This part closes the rear of a small brushed motor and must keep carbon dust from the encoder behind. Datum: the housing's rear face.

In front of it:
- housing bore 20.2 mm, with a 90° notch 0.7 mm deep on the pole line; two 2.6 mm pegs will be driven 0.3 mm inward, opposite each other, 4 mm in
- a 7 × 3 mm bearing, flush with the datum
- two brush levers, rear faces 6.2 mm in, on 1.5 mm pins 3.6 mm along and 5.3 mm across the pole line; round each pin a spring coil, 3.7 mm inside
- two terminals, 2 × 0.5 mm, at 7 mm radius

Behind it:
- a 1 mm board at 6.9 mm, with three 1.5 mm holes at 8.8 mm radius, one at the cap's notch and the others 135° to either side of it
- a cap, 22.6 mm bore, its side notch 13.5 mm wide and 8.7 mm high
- two 1.3 mm leads and a 0.9 mm ribbon, leaving through that notch and sometimes tugged

The motor runs hot. 20,000 a year.

So many neighbours meet here that one moulding is the cheapest way to hold them in register. PPS-GF40 keeps its shape beside hot brushes.

A 20.16 mm skirt, 6.3 mm deep, centres the cover in the housing. With the 1.8 mm floor it shuts the dust in, once the gaps named below are sealed. A nose enters the notch and puts the brushes on the poles; two grooves take the pegs. The bearing seat is bored after moulding, true to the skirt.

Bosses of 3.4 mm carry the pins and fit inside the spring coils. They end 0.1 mm short of the brushes. Two 1 mm holes admit pins that hold the brushes apart while the motor is closed; they must be sealed afterwards. Slotted bosses hold the terminals. The pins' 1.6 mm holes and the terminals' slots pass through the floor with 0.1 mm of play, the skirt has 0.04 mm in the housing, and the bearing 0.02 mm in its seat. Dust would get past all of them, and the pins would drop out, so pins, terminals, skirt and the bearing's outer ring must be bonded in all round.

Behind the floor, three posts carry the board at 6.9 mm, with 1.2 mm pegs through its holes. A low ring centres the cap. A tongue, 13.2 mm wide and 8 mm high, fills the cap's notch up to a 0.7 mm slot, which squeezes the ribbon. The leads are bonded into two 1.5 mm holes in it.

The model, in build123d:

```python
"""Brush cover. z = 0 lies in the motor's rear face. Skirt and floor shut the brushes' dust in, and a nose in the seam's notch sets the brushes on the poles.
The tongue at -y closes the cap's notch and clamps the ribbon, and the leads pass through it."""

import math
from build123d import *

FLANGE_RIM = 5
BARREL_L = 26.5
ADAPTER_RIM = 2.5
LEAD_IN = 0.3
GLUE_PLAY, MOULD_PLAY = 0.04, 0.2
MOTOR_D = 25
MOTOR_L = 43.1
SEAM_CLOCK = 100
SEAM_NICK = 0.7
STAKE_CLOCK = 18
STAKE_FROM_REAR = 4
HOUSING_T, HOUSING_BORE = 2.5, 20.2  # the strip, and the bore as machined; the wall carries the magnet's flux at under 1.8 T
STAKE_PEG_D = 2.6
MOTOR_BEARING = (3, 7, 3, 4.3, 6)  # 683-2Z: bore, outside, width, inner ring, shield
RELIEF_D = 5.5
BRUSH_AT = 67.9
BRUSH_T = 3
PIVOT = (3.6, 5.3)
BRUSH_CLOCK = SEAM_CLOCK + 180
PIVOT_PLAY = 0.1
PIVOT_HOLE = 1.6
SKIRT_L, SKIRT_T, FLOOR_T, GROOVE_DEPTH, NOSE_PLAY = 6.3, 1.2, 1.8, 0.35, 0.05
BOSS_D, BOSS_L, PIVOT_BOSS_D, PIVOT_RIB, TERMINAL_BOSS, ROOT_FILLET = 9.4, 3.9, 3.4, 2.4, (5, 2.5, 3.6), 0.4
TERMINAL_R = 7
TERMINAL_CLOCK = 20
TERMINAL_W = 2
TERMINAL_T = 0.5
TERMINAL_PLAY = 0.1
LIFT_HOLE = 1
LIFT_PLACE = (5.1, 2.2)
MOTOR_AT = FLANGE_RIM + BARREL_L + ADAPTER_RIM
MOTOR_END_AT = MOTOR_AT + MOTOR_L
BRUSH_SEAT = BRUSH_AT + BRUSH_T + PIVOT_PLAY - MOTOR_END_AT
DRAFT = 1
CAP_WALL = 1.2
RING_L = 3.2
RING_ID = 18.2
TONGUE_W = 13.2
LEAD_SPREAD = 4.5
LEAD_RISE = 1.8
LEAD_HOLE = 1.5
BOARD_T = 1
BOARD_RISE = 6.9
POST_D = 2.8
POST_R = 8.8
POST_CLOCKS = (45, 135, 270)
PEG_D = 1.2
RIBBON_SQUEEZE = 0.2
CAP_BORE = MOTOR_D - 2 * CAP_WALL
BOARD_BACK = BOARD_RISE + BOARD_T
TONGUE_L = BOARD_BACK + RIBBON_SQUEEZE / 2
ON_FACE = (Align.CENTER, Align.CENTER, Align.MIN)


def rod(d, start, end, mode=Mode.ADD):
    """A round feature on z."""
    with Locations((0, 0, start)):
        Cylinder(d / 2, end - start, align=ON_FACE, mode=mode)


def drafted(d, start, end, mode=Mode.ADD):
    """A moulded round feature that is d across at start and narrows toward end."""
    narrow = d - 2 * abs(end - start) * math.tan(math.radians(DRAFT))
    with Locations((0, 0, min(start, end))):
        Cone(*(v / 2 for v in ((d, narrow) if end > start else (narrow, d))), abs(end - start), align=ON_FACE, mode=mode)


def rims(part, *places):
    """The circular edges about z at these (diameter, z)."""
    return [e for e in part.edges().filter_by(GeomType.CIRCLE) for d, z in places if abs(e.radius - d / 2) < 1e-4 and (e.arc_center - Vector(0, 0, z)).length < 1e-4]


def polar(r, degrees):
    return r * math.cos(math.radians(degrees)), r * math.sin(math.radians(degrees))


def radial(outline):
    """An outline (across, along z) on the housing at +x, carried toward the axis through the wall."""
    levels = (0.45 * HOUSING_BORE, 0.52 * MOTOR_D)
    return Solid.make_loft([(Plane.YZ.offset(x) * outline.transform_geometry(Matrix([[2 * x / MOTOR_D, 0, 0, 0], [0, 1, 0, 0], [0, 0, 1, 0]]))).faces()[0].outer_wire() for x in levels], ruled=True)


def nick(play=0):
    """The notch at the rear end of the seam, or the nose that lies in it; z = 0 lies in the motor's rear face."""
    return radial(Face(Wire.make_polygon([(0, play - SEAM_NICK), (SEAM_NICK - play + 1, 1), (play - SEAM_NICK - 1, 1)])))


def stake_groove():
    """At +x, in the outside of the skirt: its round end lies against a stake, and it runs out to the rear."""
    with BuildPart(mode=Mode.PRIVATE) as groove:
        with BuildSketch(Plane.YZ.offset(HOUSING_BORE / 2 - GROOVE_DEPTH)), Locations((0, -STAKE_FROM_REAR)):
            Circle(STAKE_PEG_D / 2)
            Rectangle(STAKE_PEG_D, STAKE_FROM_REAR, align=(Align.CENTER, Align.MIN))
        extrude(amount=HOUSING_T)
        Box(MOTOR_D / 2, STAKE_PEG_D, RING_L, align=(Align.MIN, Align.CENTER, Align.MIN))
    return groove.part


skirt, groove, nose = HOUSING_BORE - GLUE_PLAY, stake_groove(), nick(NOSE_PLAY)
with BuildPart() as key:
    add(nose, rotation=(0, 0, SEAM_CLOCK))
    rod(CAP_BORE - 2 * MOULD_PLAY, -SEAM_NICK, 0, Mode.INTERSECT)
with BuildPart() as cover:
    drafted(MOTOR_D, 0, TONGUE_L)
    drafted(CAP_BORE - 2 * MOULD_PLAY, TONGUE_L, RING_L, Mode.SUBTRACT)
    Box(TONGUE_W, MOTOR_D, TONGUE_L, align=(Align.CENTER, Align.MAX, Align.MIN), mode=Mode.INTERSECT)
    drafted(CAP_BORE - MOULD_PLAY, 0, RING_L)
    drafted(RING_ID, RING_L, 0, Mode.SUBTRACT)
    rod(skirt, -SKIRT_L, 0)
    chamfer(rims(cover, (skirt, -SKIRT_L)), LEAD_IN)
    add(key.part)
    drafted(HOUSING_BORE - 2 * SKIRT_T, -SKIRT_L, -FLOOR_T, Mode.SUBTRACT)
    rod(BOSS_D, -BOSS_L, 0)
    fillet([e for e in cover.edges().filter_by(GeomType.CIRCLE) if abs(e.arc_center.Z + FLOOR_T) < 1e-4], ROOT_FILLET)
    with PolarLocations(0, 2, BRUSH_CLOCK + math.degrees(math.atan2(PIVOT[1], PIVOT[0]))):  # ribs on which the springs' coils stand
        Box((HOUSING_BORE - SKIRT_T) / 2, PIVOT_RIB, BOSS_L, align=(Align.MIN, Align.CENTER, Align.MAX))
    with PolarLocations(0, 2, BRUSH_CLOCK), Locations(LIFT_PLACE):  # for the pins that hold the brushes apart while the motor is closed; sealed afterwards
        Hole(LIFT_HOLE / 2, SKIRT_L)
    with PolarLocations(0, 2, BRUSH_CLOCK), Locations(PIVOT):
        drafted(PIVOT_BOSS_D, -FLOOR_T, BRUSH_SEAT)
        Hole(PIVOT_HOLE / 2, SKIRT_L)
    with PolarLocations(TERMINAL_R, 2, TERMINAL_CLOCK):
        Box(*TERMINAL_BOSS, align=(Align.CENTER, Align.CENTER, Align.MAX))
        Box(TERMINAL_W + TERMINAL_PLAY, TERMINAL_T + TERMINAL_PLAY, TERMINAL_BOSS[2], align=(Align.CENTER, Align.CENTER, Align.MAX), mode=Mode.SUBTRACT)
    with Locations(*[polar(POST_R, clock) for clock in POST_CLOCKS]):
        drafted(POST_D, 0, BOARD_RISE)
        rod(PEG_D, 0, BOARD_BACK)
    rod(MOTOR_BEARING[1] + GLUE_PLAY / 2, -MOTOR_BEARING[2], 0, Mode.SUBTRACT)
    Hole(RELIEF_D / 2)
    chamfer(rims(cover, (MOTOR_BEARING[1] + GLUE_PLAY / 2, 0)), LEAD_IN)
    with PolarLocations(0, 2, STAKE_CLOCK):
        add(groove, mode=Mode.SUBTRACT)
    with BuildSketch(Plane.XZ.offset(RING_ID / 3)):
        with Locations((-LEAD_SPREAD, LEAD_RISE), (LEAD_SPREAD, LEAD_RISE)):
            Circle(LEAD_HOLE / 2)
    extrude(amount=MOTOR_D / 2, mode=Mode.SUBTRACT)

result = cover.part
```
